A servo motor turns the base axis of a welding robot through this pinion, which drives the centre gear of a reducer. 300 are needed a year. Heights count from the motor's flange face, along the shaft.

- Shaft: 22 mm, with a shoulder 28.6 across at 8 and its end at 55. The key is 6 wide, stands 2.5 over the shaft and runs from 23 to 53.
- An M6 screw in the shaft's end pulls a washer, 30 across and 4 thick, against the pinion.
- Mating gear: module 1.5, 97 teeth, 20° pressure angle, face from 42 to 54, centre distance 92.25. Its teeth are 0.08 thin; allow as much again.
- Room: a 48 mm bore round the shaft, from 7 to 61, open toward the gear. On the gear's side the reducer's case stands in it from 60 on, so pinion and washer must end before that. The pinion enters through it with the motor.
- Torque 4.8 N m continuous, 14 N m peak, both ways, at 3,000 rpm in grease.

The centre distance fixes the tooth count: 2 × 92.25 / 1.5 − 97 = 26. The tip circle is then 42 mm, which passes the 48 mm bore with 3 mm all round.

At 14 N m the tooth force is 14 / 0.0195 = 718 N. Over the 12 mm face, with a form factor of about 2.6, that bends the root at some 104 MPa. This is light for 16MnCr5; case hardening is there for wear, as the motor reverses all day.

The blank is turned, its keyway broached, the teeth hobbed and hardened. The 22.02 mm bore is ground last, so that hardening distortion doesn't spoil its fit.

Teeth run from 41 to 55.3, past the mating face at both ends. The hub below is 34 mm, under the 35.25 mm root circle, so the hob runs out freely. About 2.9 mm of wall remains over the keyway's corners. The pinion ends 0.3 mm beyond the shaft, so the washer clamps it against the shoulder and not the shaft's end.

CAD program (FreeCAD, mm):

```python
"""J1 pinion."""

import math
import FreeCAD as App
import Part
from FreeCAD import Vector

MOTOR_PILOT_HIGH, MOTOR_SHAFT, MOTOR_SHAFT_LENGTH = 6, 22, 55
KEY = (6, 2.5)  # DIN 6885 key: width, height over the shaft
SHAFT_SHOULDER = 2  # over a motor's pilot
MODULE, TEETH, BACKLASH = 1.5, 26, 0.08
J1_MOTOR_FACE = 215
J1_TEETH_Z = (161, 173)
HUB_D = 34
CHAMFER = 0.4


def polar(r, angle):
    return r * math.cos(math.radians(angle)), r * math.sin(math.radians(angle))


def tooth_angle(r):
    """Half the angle that an involute tooth of 20 degrees takes at a radius."""
    pressure = math.radians(20)
    pitch_r = MODULE * TEETH / 2
    rolled = math.acos(min(pitch_r * math.cos(pressure) / r, 1))
    thick = MODULE * math.pi / 2 - BACKLASH
    return math.degrees(thick / (2 * pitch_r) + math.tan(pressure) - pressure - math.tan(rolled) + rolled)


def gear_face(z):
    """A spur gear's outline, with a tooth on +x."""
    pitch_r = MODULE * TEETH / 2
    root, tip, step = pitch_r - 1.25 * MODULE, pitch_r + MODULE, 360 / TEETH
    foot = max(root + 0.3 * MODULE, pitch_r * math.cos(math.radians(20)))
    spread = math.degrees(0.2 * MODULE / root)
    edges = []
    for k in range(TEETH):
        def at(r, hand, more=0, turn=k * step):
            return Vector(*polar(r, turn + hand * (tooth_angle(r) + more)), z)
        edges += [Part.LineSegment(at(root, -1, spread), at(foot, -1)).toShape(),
                  Part.Arc(at(foot, -1), at(pitch_r, -1), at(tip, -1)).toShape(),
                  Part.LineSegment(at(tip, -1), at(tip, 1)).toShape(),
                  Part.Arc(at(tip, 1), at(pitch_r, 1), at(foot, 1)).toShape(),
                  Part.LineSegment(at(foot, 1), at(root, 1, spread)).toShape(),
                  Part.LineSegment(at(root, 1, spread), at(root, -1, spread, (k + 1) * step)).toShape()]
    return Part.Face(Part.Wire(edges))


J1_PINION_HUB = MOTOR_PILOT_HIGH + SHAFT_SHOULDER
J1_PINION_Z = (J1_MOTOR_FACE - J1_TEETH_Z[1] - 1, MOTOR_SHAFT_LENGTH + 0.3)

# Turned blank, with its chamfers
z0, z1 = J1_PINION_Z
bore_r, hub_r, tip_r = (MOTOR_SHAFT + 0.02) / 2, HUB_D / 2, MODULE * (TEETH + 2) / 2
profile = [
    (bore_r + CHAMFER, J1_PINION_HUB),
    (hub_r - CHAMFER, J1_PINION_HUB),
    (hub_r, J1_PINION_HUB + CHAMFER),
    (hub_r, z0),
    (tip_r - CHAMFER, z0),
    (tip_r, z0 + CHAMFER),
    (tip_r, z1 - CHAMFER),
    (tip_r - CHAMFER, z1),
    (bore_r + CHAMFER, z1),
    (bore_r, z1 - CHAMFER),
    (bore_r, J1_PINION_HUB + CHAMFER),
]
points = [Vector(r, 0, z) for r, z in profile]
blank = Part.Face(Part.makePolygon(points + points[:1])).revolve(Vector(0, 0, 0), Vector(0, 0, 1), 360)
blank.rotate(Vector(0, 0, 0), Vector(0, 0, 1), 180 / TEETH)  # puts the seam in a tooth gap

# Gaps between the teeth
teeth = gear_face(z0).extrude(Vector(0, 0, z1 - z0))
gaps = Part.makeCylinder(MODULE * (TEETH / 2 + 2), z1 - z0, Vector(0, 0, z0)).cut(teeth)
pinion = blank.cut(gaps)

# Keyway
width, high = KEY
keyway = Part.makeBox(MOTOR_SHAFT / 2 + high + 0.3, width + 0.02, 60, Vector(0, -width / 2 - 0.01, 0))
pinion = pinion.cut(keyway)

result = pinion
Part.show(result)
```
